A chiller's steel tank needs hose connections for its drain, its overflow and its level tube. One design must serve all three, so we need 4,500 a year.

Measure everything outward from the tank wall's outer face.

- Wall: stainless 304, 1 mm thick, with a 12.2 mm hole. The connection is permanent and must not weep.
- Lagging: 20 mm of soft foam on the wall, with a 14.5 mm hole that should close round the stub.
- Hose: silicone, 11 mm bore. Its end lies at 24 mm, and a 7 mm wide clamp is centred at 30 mm.
- The fittings at the far end of the drain and overflow hoses have a 9 mm bore; do not choke them.

The liquid is water or glycol at up to 70 °C, with about 130 mm of head. Once the cabinet is closed, nobody can reach the clamp easily, so the hose must not creep off.

The stub has to cross 20 mm of foam and still offer a hose seat beyond it. I turn it from 15 mm bar of stainless 304, the same steel as the wall, so it welds on without filler trouble.

- **At the wall:** an 11.9 mm spigot centres it in the hole. The spigot is 1 mm long, so it ends flush inside the tank. The 15 mm shoulder seats outside and gives the weld a corner to run in.
- **Through the foam:** the body keeps the bar's full 15 mm, so the 14.5 mm hole grips it. It ends at 22 mm, just clear of the foam.
- **Hose seat:** a 12 mm neck stretches the 11 mm hose. A bead of 12.8 mm at 36 mm holds it back, 2.5 mm beyond the clamp's edge. From there the nose tapers to 11.2 mm, so the hose starts easily.
- **Bore:** 9 mm throughout, which matches the fittings and leaves 1.5 mm of wall at the neck.

CAD program (OpenSCAD, mm):

```openscad
// Tank stub.

$fn = 96;

TANK_T = 1;
BORE = 9;
STUB_D = 15;
STUB_TAIL = [[STUB_D / 2, 21.5], [7, 22], [6, 22], [6, 35], [6.4, 36], [5.6, 40]];
STUB_SPIGOT = [[5.95, -TANK_T], [5.95, 0], [STUB_D / 2, 0]];

module turned(half_section) {
    rotate_extrude()
        polygon(half_section);
}

module stub() {
    turned(concat(
        [[BORE / 2, -TANK_T]],
        STUB_SPIGOT,
        STUB_TAIL,
        [[BORE / 2, STUB_TAIL[len(STUB_TAIL) - 1][1]]]
    ));
}

stub();
```
